Resist and isopropanol creep down a vertical spindle toward its upper bearing. This part turns with the spindle and must throw them off first.

Datum: the foot of its seat on the spindle, z 0, in mm. The seat is knurled, 11.08 across and 4 long, and stands on a shoulder of 11.9. Above it the hub of a removable chuck begins at z 5.5. Below is the fixed neck round the spindle: a collar 18 across with its top at z -1, rising from a conical roof that falls from z -4 at the collar to z -5.5 at its 40 mm edge. The gap between collar and spindle leads to the bearing.

Top speed is 10,000 rpm. Nothing may touch the neck. What is thrown off should land beyond the collar. The part stays on for life and sees a room of 10 to 40 °C. We build 300 machines a year.

Polypropylene stands both liquids and has enough give to press onto a knurl, so I turn the part from PP rod. The bore is 11 mm, 0.08 under the seat, and needs no screw that would upset the balance.

The bore bites only 0.04 mm a side, less than the depth of a knurl's grooves. On the seat as it stands, knurled over its whole length, the joint isn't tight: at standstill liquid can seep through the grooves, under the slinger and on to the bearing. The seat must change before the part is made, so I ask the spindle's designer to leave its top 1.5 mm plain, at 11.08 ±0.01 mm, and to knurl only the 2.5 mm below. The top of the bore then closes on smooth steel, and as the slinger is pressed on from above, that part never passes the knurl. The bore's limits are 10.95 and 11.00 mm, so it is at least 0.07 mm under the plain steel. At 40 °C PP has outgrown the steel by 0.03 mm, which leaves 0.04 mm.

A flat disc would throw liquid outward but leave the collar's mouth open to splashes from the side. So the rim carries a skirt that reaches down to z -3, 2 mm below the collar's top. Its 21 mm bore clears the collar by 1.5 mm, and its lower edge stays more than 1 mm above the roof.

The outside is 36 mm, within the roof's 40, so slow drips land on the sloping roof and run off. The top is level at 4 mm out to 18 mm across, then falls to 2 mm at the rim, which leads liquid outward from there even at standstill. At 10,000 rpm the rim moves at 19 m/s, and the hoop stress, density times speed squared, is only 0.3 MPa.

The part in CadQuery (millimetres):

```python
"""Slinger. Throws off what creeps down the spindle before it reaches the bearing."""

import cadquery as cq

NECK_COLLAR_D = 18
SLINGER_D = 36
SLINGER_BORE = 11  # +0 / -0.05; its top 1.5 needs a plain end on the spindle's seat
SLINGER_H = 4
SLINGER_EDGE = 0.2
SLINGER_SKIRT_BORE, SLINGER_SKIRT_H = 21, 3  # hangs over the neck's collar


slinger = (
    cq.Workplane("XZ")
    .polyline([
        (SLINGER_BORE / 2 + SLINGER_EDGE, 0),
        (SLINGER_SKIRT_BORE / 2, 0),
        (SLINGER_SKIRT_BORE / 2, -SLINGER_SKIRT_H),
        (SLINGER_D / 2 - SLINGER_EDGE, -SLINGER_SKIRT_H),
        (SLINGER_D / 2, -SLINGER_SKIRT_H + SLINGER_EDGE),
        (SLINGER_D / 2, SLINGER_H / 2),
        (NECK_COLLAR_D / 2, SLINGER_H),
        (SLINGER_BORE / 2, SLINGER_H),
        (SLINGER_BORE / 2, SLINGER_EDGE),
    ])
    .close()
    .revolve(360, (0, 0, 0), (0, 1, 0))
)

result = slinger
```
